20,000 of these are needed a year as the turning lower half of a watertight cable outlet on a motor, set by hand through 240 degrees and stopped at 6 N m. Heights are from the motor's pad, on the swivel's axis: the fixed base below has a 16 mm bore from -4 to 2.7, opened at 45 degrees to 17.4 mm at its lower end as a seat for the wire ring, and 16.4 mm up to its top at 7, a stop lug 45 degrees wide between radii 8.7 and 10.35 mm up to 10.3, and four M2.5 screws with 5 mm heads on a 20.4 mm square that are driven from above with this part in place; a 1.5 mm O-ring, a 5 mm wide friction ring for a 14.5 mm groove and a 1.6 mm wire ring under the base go on the neck. A removable hood sits on top, with a 12 mm spigot reaching down to 9 through a 12 × 1.5 mm O-ring, a 14 mm wide middle above 13, a 14 mm wide tongue down its back to 10.3, from about 12 mm behind the axis, and two M3 screws 3.6 mm behind the axis and 9.8 mm to each side, seated at 36.5; a plug of 3.8 × 9.2 mm must drop through.

The part is a hollow neck, a round collar and two cheeks that carry the hood's screws. Zinc die casting forms the gland and stop track directly; the neck is turned for its running fits and grooves.

The plug measures 9.95 mm over its corners, so the neck's bore is 10.4 mm at its narrowest. About 1.7 mm of wall remains under the O-ring groove, which is 14 mm across and squeezes the cord by 20% in the base.

The track runs 285 degrees: 240 of travel plus the lug's 45. In the collar a 14.4 mm gland holds the hood's O-ring, and the hole below it is 0.2 mm wider than the spigot.

The cheeks rise to height 33 and stand apart for the hood's middle. Each has an M3 thread 7.5 mm deep. They would cover two of the base's screws, so an upright groove of 3 mm radius in each lets the driver down. The 23.4 mm collar clears the other two.

The part in CadQuery (millimetres):

```python
"""Elbow."""

import math
import cadquery as cq

DRAFT = 1  # degrees, on the castings
LEAN = math.tan(math.radians(DRAFT))
LEAD = 0.4  # lead-in chamfers
PLAY = 0.04  # clearance of machined spigots and swivels
GAP = 0.2  # clearance between faces that stay as cast or moulded
PITCH = {2.5: 0.45, 3: 0.5, 4: 0.7}
RING_CORD = 1.5
RING_GROOVE_W = 2.15
DISC_Z = 7
BASE_HOLES = 20.4
BASE_SPIGOT_H, NECK_D, NECK_BORE, NECK_Z = 4, 16, 10.4, -6.8
SWIVEL_RANGE, SWIVEL_START = 240, -54  # degrees: travel, and its start, counted from the position drawn here, with the middle of the base's lug toward +x
STOP_IN, STOP_OUT, STOP_H, STOP_SPAN = 8.7, 10.35, 3.3, 45  # stop lug: 115 MPa under 6 N m
SLIP_D = 14.5
SLIP_W = 5
SLIP_Z = -2.7
NECK_RING_BORE, NECK_RING_Z, NECK_SEAL_D, NECK_STEP_Z = 14, 4.9, 16.4, 2.7  # the O-ring's bore is wider, so that the tolerance ring can't score it
SNAP_WIRE, SNAP_D, SNAP_GROOVE_R, SNAP_SEAT = 1.6, 14.4, 1, 0.7
SNAP_Z = SNAP_SEAT - BASE_SPIGOT_H - SNAP_WIRE / math.sqrt(2) - PLAY  # the ring lies in a cone that keeps it in its groove
COLLAR_D, COLLAR_Z, ELBOW_Z, ELBOW_TOP, ELBOW_W, ELBOW_EDGE = 23.4, 12.8, 10.3, 33, 26.8, 2
SEAM_X, SEAM_Z, SEAM_R = -6, 20, 15
BACK_R, TONGUE_W, GROOVE_R, GROOVE_FLARE, BOSS_END = 13.6, 14.2, 3, 27, 68
GLAND_D = 14.4
GLAND_Z = 10.6
DUCT_D = 12
DUCT_Z = 9
HOOD_SCREW_X = 3.6
HOOD_SCREW_Y = 9.8
HOOD_SEAT_Z = 36.5
HOOD_SCREW = 3
HOOD_LENGTH = 10
HOOD_TOP = 39.5
BACK_X = 1


def polar(radius, degrees):
    return radius * math.cos(math.radians(degrees)), radius * math.sin(math.radians(degrees))


def turned(profile):
    """The solid of a closed profile of (place along the axis, diameter)."""
    return cq.Workplane("XZ").polyline([(d / 2, at) for at, d in profile]).close().revolve(360, (0, 0, 0), (0, 1, 0))


def filled(profile):
    """An open profile, closed along the axis."""
    return [(profile[0][0], 0), *profile, (profile[-1][0], 0)]


def drilled_depth(size, deep):
    return deep + 3 * PITCH[size]


def tapped_hole(size, deep):
    """A blind tapped hole from z = 0 downward: thread, tap drill and drill point."""
    core, end = size - PITCH[size], drilled_depth(size, deep)
    return turned([(0, 0), (0, size), (-deep, size), (-deep, core), (-end, core), (-end - 0.3 * core, 0)])


HOOD_DEEP = HOOD_LENGTH - HOOD_SEAT_Z + ELBOW_TOP + 1


def seam():
    """What lies behind and under the seam between elbow and hood."""
    crown = (SEAM_X + SEAM_R - math.sqrt(SEAM_R**2 - (ELBOW_TOP - SEAM_Z) ** 2), ELBOW_TOP)
    return (
        cq.Workplane("XZ")
        .moveTo(SEAM_X - SEAM_Z * LEAN, 0)
        .lineTo(SEAM_X, SEAM_Z)
        .tangentArcPoint(crown, relative=False)
        .lineTo(2 * BACK_R, ELBOW_TOP)
        .lineTo(2 * BACK_R, 0)
        .close()
        .extrude(2 * BACK_R, both=True)
    )


def grooves(height):
    """Two upright grooves let a driver reach the base's screws; each runs out round the boss of a hood screw."""
    at, screw = BASE_HOLES / 2, cq.Vector(HOOD_SCREW_X, HOOD_SCREW_Y)
    hole = cq.Vector(at, at)
    side = hole + cq.Vector(*polar(GROOVE_R, 180 + GROOVE_FLARE))
    boss = (side - screw).dot(cq.Vector(*polar(1, GROOVE_FLARE)))
    start, middle, end = (screw + cq.Vector(*polar(boss, a)) for a in (GROOVE_FLARE, (GROOVE_FLARE + BOSS_END) / 2, BOSS_END))
    outer = end + cq.Vector(*polar(2 * GROOVE_R, 90 + BOSS_END))
    bottom = hole + cq.Vector(*polar(GROOVE_R, 225 + GROOVE_FLARE / 2))
    return (
        cq.Workplane("XY")
        .moveTo(2 * at, at - GROOVE_R)
        .lineTo(2 * at, 2 * at)
        .lineTo(outer.x, outer.y)
        .lineTo(end.x, end.y)
        .threePointArc((middle.x, middle.y), (start.x, start.y))
        .lineTo(side.x, side.y)
        .threePointArc((bottom.x, bottom.y), (at, at - GROOVE_R))
        .close()
        .extrude(height, taper=-0.6 * DRAFT)
        .mirror("XZ", union=True)
    )


ELBOW_PARTING = ELBOW_Z + ELBOW_EDGE
HOOD_SCREWS = [(HOOD_SCREW_X, side * HOOD_SCREW_Y) for side in (-1, 1)]


def elbow_body():
    """A round collar and two cheeks with the screw bosses."""
    collar = turned(filled([(DISC_Z, COLLAR_D - 0.2), (ELBOW_PARTING, COLLAR_D), (ELBOW_TOP, COLLAR_D - 0.5)]))
    collar = collar.intersect(seam().union(cq.Workplane("XY").cylinder(2 * COLLAR_Z, COLLAR_D)))
    groove = grooves(ELBOW_TOP)
    return (
        cq.Workplane("XY", origin=(0, 0, ELBOW_Z))
        .moveTo(BACK_X, -ELBOW_W / 2)
        .threePointArc((BACK_X + ELBOW_W / 2, 0), (BACK_X, ELBOW_W / 2))
        .lineTo(BACK_X - BACK_R, ELBOW_W / 2)
        .lineTo(BACK_X - BACK_R, -ELBOW_W / 2)
        .close()
        .extrude(ELBOW_TOP - ELBOW_Z, taper=0.6 * DRAFT)
        .faces("<Z")
        .edges("not <X")
        .fillet(ELBOW_EDGE)
        .intersect(seam())
        .cut(cq.Workplane("XY").box(BACK_R, TONGUE_W + 1.4, 3 * ELBOW_TOP).translate((BACK_R, 0, 0)))  # the hood's tongue lies here
        .union(collar)
        .cut(groove.translate((0, 0, ELBOW_PARTING)))
        .cut(groove.mirror("XY").translate((0, 0, ELBOW_PARTING)))
        .cut(spine(GLAND_D, COLLAR_Z))
    )


def spine(width, z):
    """The hood's middle, or its room between the cheeks: round behind, and wider toward the top."""
    return (
        cq.Workplane("XY", origin=(-COLLAR_D / 2, 0, z))
        .slot2D(COLLAR_D + width, width)
        .extrude(HOOD_TOP - z, taper=-0.8 * DRAFT)
    )


def stop_track():
    """The base's lug runs in it."""
    inner, outer = STOP_IN - GAP, STOP_OUT + GAP
    start, span = -SWIVEL_START - SWIVEL_RANGE - STOP_SPAN / 2, SWIVEL_RANGE + STOP_SPAN
    return (
        cq.Workplane("XY", origin=(0, 0, DISC_Z))
        .moveTo(*polar(outer, start))
        .threePointArc(polar(outer, start + span / 2), polar(outer, start + span))
        .lineTo(*polar(inner, start + span))
        .threePointArc(polar(inner, start + span / 2), polar(inner, start))
        .close()
        .extrude(STOP_H + GAP, taper=DRAFT)
    )


NECK = [(NECK_Z, NECK_D - PLAY - 1), (NECK_Z + 0.8, NECK_D - PLAY), (NECK_STEP_Z, NECK_D - PLAY), (NECK_STEP_Z + LEAD, NECK_SEAL_D - PLAY), (DISC_Z, NECK_SEAL_D - PLAY)]
NECK_WAY = [(NECK_Z, NECK_BORE + 1.6), (NECK_Z + LEAD, NECK_BORE + 0.7), (DUCT_Z - 2 * GAP, NECK_BORE)]
GLAND = [(DUCT_Z - 2 * GAP, DUCT_D + GAP - 4 * LEAN), (GLAND_Z, DUCT_D + GAP), (GLAND_Z, GLAND_D - 4 * LEAN), (COLLAR_Z, GLAND_D)]
NECK_GROOVES = [(NECK_RING_Z - RING_GROOVE_W / 2, RING_GROOVE_W, NECK_RING_BORE), (SLIP_Z, SLIP_W + GAP / 2, SLIP_D)]  # from, width, diameter

elbow = (
    elbow_body()
    .union(turned(filled(NECK)))
    .cut(turned(filled(NECK_WAY + GLAND)))
    .cut(stop_track())
)

# grooves for the O-ring, the tolerance ring and, to DIN 7993, the snap ring
for z, width, d in NECK_GROOVES:
    elbow = elbow.cut(turned([(z, d), (z, d + 2 * RING_CORD), (z + width, d + 2 * RING_CORD), (z + width, d)]))
elbow = elbow.cut(
    cq.Workplane("XZ")
    .moveTo(SNAP_D / 2 + SNAP_GROOVE_R, SNAP_Z)
    .circle(SNAP_GROOVE_R)
    .revolve(360, (0, 0, 0), (0, 1, 0))
)

for x, y in HOOD_SCREWS:
    elbow = elbow.cut(tapped_hole(HOOD_SCREW, HOOD_DEEP).translate((x, y, ELBOW_TOP)))

result = elbow
```
